In the tail of an outdoor plug, this part grips the cable's jacket. A nut that turns but doesn't travel drives it; the plug's body keeps it from turning. All distances are from the end of the body's tail, with the clamp open.
- Cable: rubber jackets of 11 to 22 mm; hold a 100 N pull.
- Tail bore: 54.4 mm, narrowing to 50.4 mm from 17 mm ahead. A cable seal fills the middle from 20.5 mm ahead.
- Keying: four ribs in the bore, ending at the datum, 2 mm wide there and 2.5 mm at the front, from 23 mm radius outward.
- Nut: internal thread M54, pitch 2, three starts, from 1 to 19 mm behind. A fixed lip with a 24.4 mm bore has its front edge 16.7 mm behind.
- Load: 4 Nm on the nut, about 360 N of thread pull.
- 200,000 a year.

The grip has to close by half its bore, so I use eight bending fingers in unfilled PA6, which tolerates more strain than a glass-filled grade.

The fingers are 1.5 mm thick at their roots and start from a ring at the front. Their backs slope at 32°. As the nut draws the basket back by up to 9.5 mm, or 1.6 turns, the lip pushes them inward. Square teeth close from 22.5 mm to about 9 mm. The slits widen to 5.4 mm, which leaves tips 3.4 mm wide; eight make 27.5 mm round, enough to close to 8.8 mm.

A skirt round the fingers carries the 54 mm thread and four slots for the ribs. The slots' closed ends meet the ribs when open.

Each finger is pushed endwise with 360 / 8 = 45 N on about 15 mm², or 3 MPa. Bending is harder on it: I estimate 3% strain at the roots on the thinnest cable, with some lasting set. That needs a test. It is moulded open, with two jaws for the thread.

The part in FreeCAD (millimetres):

```python
"""Clamping basket, drawn open.

Z points ahead, to the plug's pins; the end of the body's tail is at z = -111.
"""

from math import radians, sin, tan
import FreeCAD as App
import Part
from FreeCAD import Vector

PLAY = 0.2  # between moulded pieces
WALL = 2
DRAFT, SHUT_OFF = 0.6, 2.5  # degrees; the second where tool steel shuts on steel
LEAD_IN = 0.5
GLAND_R = 54 / 2
GLAND_Z = -120.5
TAIL_R = 29.2
TAIL_Z = -111
BASKET_Z, ROOT_Z, ROOT_R, SKIRT_R = -91, -93.5, 17.3, 24.4
FINGERS, FINGER_T, SLIT_W, HEEL_Z, JAW_Z, JAW_R, BITE = 8, 1.4, (4.6, 5.4), -118, -128, 22.5 / 2, 0.7
ENTRY_R = 12.2
RIBS = 4
RIB_W = 2
SEAL_Z = -88.5

X, Y, Z = Vector(1, 0, 0), Vector(0, 1, 0), Vector(0, 0, 1)


def outline(across, *corners):
    """A polygon on the upright plane through the axis across; a corner's third number rounds it."""
    points = [across * c[0] + Z * c[1] for c in corners]
    stops = []  # the corner itself, or the start, middle and end of its arc
    for i, (corner, point) in enumerate(zip(corners, points)):
        if len(corner) < 3:
            stops.append([point])
            continue
        radius = corner[2]
        before = (points[i - 1] - point).normalize()
        after = (points[(i + 1) % len(points)] - point).normalize()
        half = before.getAngle(after) / 2
        reach = radius / tan(half)
        inward = (before + after).normalize()
        stops.append([point + before * reach, point + inward * (radius / sin(half) - radius), point + after * reach])
    edges = []
    for i, stop in enumerate(stops):
        edges.append(Part.LineSegment(stops[i - 1][-1], stop[0]).toShape())
        if len(stop) == 3:
            edges.append(Part.Arc(*stop).toShape())
    return Part.Face(Part.Wire(edges))


def mirrored(side):
    """The corners of a symmetric outline, from those of one side."""
    return side + [(-u, *rest) for u, *rest in reversed(side)]


def section(*corners):
    """Half a section, (radius, z), to revolve."""
    return outline(X, *corners)


def lean(length, angle=DRAFT):
    return abs(length) * tan(radians(angle))


def around(shape, count):
    """Copies of the shape, evenly spaced about the z axis."""
    return [shape.rotated(Vector(), Z, i * 360 / count) for i in range(count)]


def guide_ribs(radius, width):
    """The basket's slots for the ribs in the plug's body."""
    ends = []
    for z, grow in ((TAIL_Z, 0), (SEAL_Z, lean(SEAL_Z - TAIL_Z))):
        x1, x2, y = radius - grow, TAIL_R + grow, width / 2 + grow
        ends.append(Part.makePolygon([
            Vector(x1, -y, z), Vector(x2, -y, z), Vector(x2, y, z), Vector(x1, y, z), Vector(x1, -y, z)]))
    return around(Part.makeLoft(ends, True, True), RIBS)


def finger_inside():
    """The inner face of a finger, (radius, z), from the basket's front to the square tooth of its jaw."""
    knee = HEEL_Z + 2
    return [(ROOT_R, BASKET_Z), (ROOT_R - lean(knee - BASKET_Z, SHUT_OFF), knee), (JAW_R + BITE + 0.2, JAW_Z + 5),
            (JAW_R + BITE, JAW_Z + 1.5), (JAW_R + 0.1, JAW_Z + 1.5), (JAW_R, JAW_Z)]


root, skirt = ROOT_R + FINGER_T, SKIRT_R - WALL
slit = outline(Y, *mirrored([(SLIT_W[0] / 2, ROOT_Z - 1, 1), (SLIT_W[1] / 2, JAW_Z)]))
slits = around(slit.extrude(X * (root + 1)), FINGERS)

# Fingers with sloped backs, inside a skirt that ends in the thread
basket = section(
    *finger_inside(), (ENTRY_R, JAW_Z, 0.5), (root - lean(HEEL_Z - ROOT_Z), HEEL_Z, 2),
    (root, ROOT_Z, 0.8), (skirt, ROOT_Z, 0.8), (skirt + lean(GLAND_Z - ROOT_Z, SHUT_OFF), GLAND_Z),
    (GLAND_R - LEAD_IN, GLAND_Z), (GLAND_R, GLAND_Z + LEAD_IN), (GLAND_R, TAIL_Z),
    (SKIRT_R + lean(TAIL_Z - BASKET_Z, SHUT_OFF), TAIL_Z), (SKIRT_R, BASKET_Z, 1)).revolve(Vector(), Z, 360)
basket = basket.cut(slits + guide_ribs(skirt - 1, RIB_W + 2 * PLAY)).removeSplitter()

result = basket
Part.show(result)
```
